Twenty a year of a small clamp half, two for each pump on a drone. It holds the pump's motor, 27.5 mm across, in a printed saddle.

Datum: the motor's axis at the strap's mid-height, y away from the saddle. The saddle cups the half at y below -0.4. Its ears are 2.6 mm thick, 7 mm high and 55 mm across, with clearance holes for M3 at x = ±20. M3 x 12 screws go in from your side, and locknuts 4 mm high sit behind the saddle's ears.

There is 5 mm of room above and below the datum, because the pump's head and the motor's end are near. The two straps together hold 3 N and must keep their grip under the motor's vibration and in spray. A pump is changed at the poolside.

The strap must pull the motor into its saddle without the ears touching first. Its face therefore starts at y = 0.4, which leaves 0.8 mm to the saddle's ears for the screws to take up.

The band is a half ring with the motor's own 27.5 mm bore and a 2.5 mm wall. It is 7 mm high, as the saddle is, and stays within the 5 mm of room on each side.

Flat ears, 55 mm across with rounded ends, take the screws at x = ±20 in 3.4 mm holes. They are 2.6 mm thick. Both ears, the gap and the locknut add up to 10 mm, so the 12 mm screw passes right through the nut.

I print it in PA12. It is slightly elastic, which helps it to keep its grip, and it doesn't rust.

The part in CadQuery (millimetres):

```python
"""Pump strap."""

import cadquery as cq

CLEAR_M3 = 3.4
CLAMP_GAP = 0.8
PUMP_D = 27.5
SADDLE_W = 55
SADDLE_H = 7
SADDLE_PITCH = 40
SADDLE_EAR = 3

ears = (
    cq.Workplane("XZ")
    .slot2D(SADDLE_W, SADDLE_H)
    .pushPoints([(-SADDLE_PITCH / 2, 0), (SADDLE_PITCH / 2, 0)])
    .circle(CLEAR_M3 / 2)
    .extrude(-SADDLE_EAR)
)
band = cq.Workplane("XY").circle(PUMP_D / 2 + 2.5).extrude(SADDLE_H / 2, both=True)
bore = cq.Workplane("XY").circle(PUMP_D / 2).extrude(SADDLE_H, both=True)
lower_half = (
    cq.Workplane("XZ", origin=(0, CLAMP_GAP / 2, 0))
    .rect(2 * SADDLE_W, 2 * SADDLE_H)
    .extrude(PUMP_D)
)

result = ears.union(band).cut(bore).cut(lower_half)
```
